A filter cartridge is clamped upward by a hinged cradle with a locking handle. We need the front member of the fixed base under it, 400 a year.

Datum: the face that stops the handle's toes is x 0 (forward positive), the rails' running surface z 0, the cabinet's centre y 0, in mm. Two rails end at x 0, 95 to 130 either side. The toes stand on them 111 out, with 420 N down in all, and push forward at z 6 with 420 x 22 / 64.5 = 143 N. Lowered, the handle rests on this part at z 8, with a smaller net load.

The walls are at y ±353.5, with M10 bolts at x -20, z -24. The door jambs start at x 6.5. A filter panel slides out below z -47. The base goes in tilted through a 652 wide doorway, then turns level. Its height must adjust by 1.5 either way to set the gasket's squeeze. Oil drips on everything.

The bar spans wall to wall behind the door jambs, where only 6.5 mm is free, so it is a 4 mm strip on edge. Laser-cut S235 with both ends folded back gives bolting ears without extra pieces. It is zinc plated after welding to the rails.

At 50 mm deep it reaches from z 8, where the lowered handle lies, to z -42, above the sliding panel even at its lowest setting. Each toe's 210 N acts 240 mm from the bolted end: 210 x 240 / 1,667 mm³ = 30 MPa. The 143 N forward push would bend the thin way of the strip, but the rails are welded on where the toes press and take it as tension.

The bar is 703 mm long, with a 2 mm washer filling the gap at each wall. Its diagonal is then 705 mm, so it can turn level between walls 707 mm apart. A full-width bar would measure 709 mm and jam.

Upright slots, 13 x 11 mm, give the 1.5 mm of adjustment each way.

The part in CadQuery (millimetres):

```python
"""Lift crossbar. Here x 0 is its front face, the brief's x 4, and z 0 is the bolts' height, the brief's z -24."""

import cadquery as cq

WALL = 2.5
BAR = 4
HALF = 356
INSIDE = HALF - WALL
CROSSBAR_BOLT_X, CROSSBAR_Z = 327, 926
CROSSBAR_H, CROSSBAR_TOP, CROSSBAR_FRONT, SPACER_T = 50, 958, 351, 2
LIFT_SLOT = 13  # 1.5 up or down: the cartridge gasket is squeezed 25% even with the lift at its lowest
CLEAR = {3: 3.4, 4: 4.5, 5: 5.5, 6: 6.6, 8: 9, 10: 11}

half, ear = INSIDE - SPACER_T, CROSSBAR_BOLT_X - CROSSBAR_FRONT

crossbar = (
    cq.Workplane("XY", origin=(0, 0, CROSSBAR_TOP - CROSSBAR_H - CROSSBAR_Z))
    .polyline([
        (ear - 18, -half), (0, -half), (0, half), (ear - 18, half),
        (ear - 18, half - BAR), (-BAR, half - BAR), (-BAR, BAR - half), (ear - 18, BAR - half),
    ])
    .close()
    .extrude(CROSSBAR_H)
)

# the bends: inner corners, then outer corners
crossbar = crossbar.edges("|Z").edges(">>X[-2]").fillet(BAR)
crossbar = crossbar.edges("|Z").edges(">X").fillet(2 * BAR)

slots = (
    cq.Workplane("XZ")
    .center(ear, 0)
    .slot2D(LIFT_SLOT, CLEAR[10], 90)
    .extrude(HALF, both=True)
)

result = crossbar.cut(slots)
```
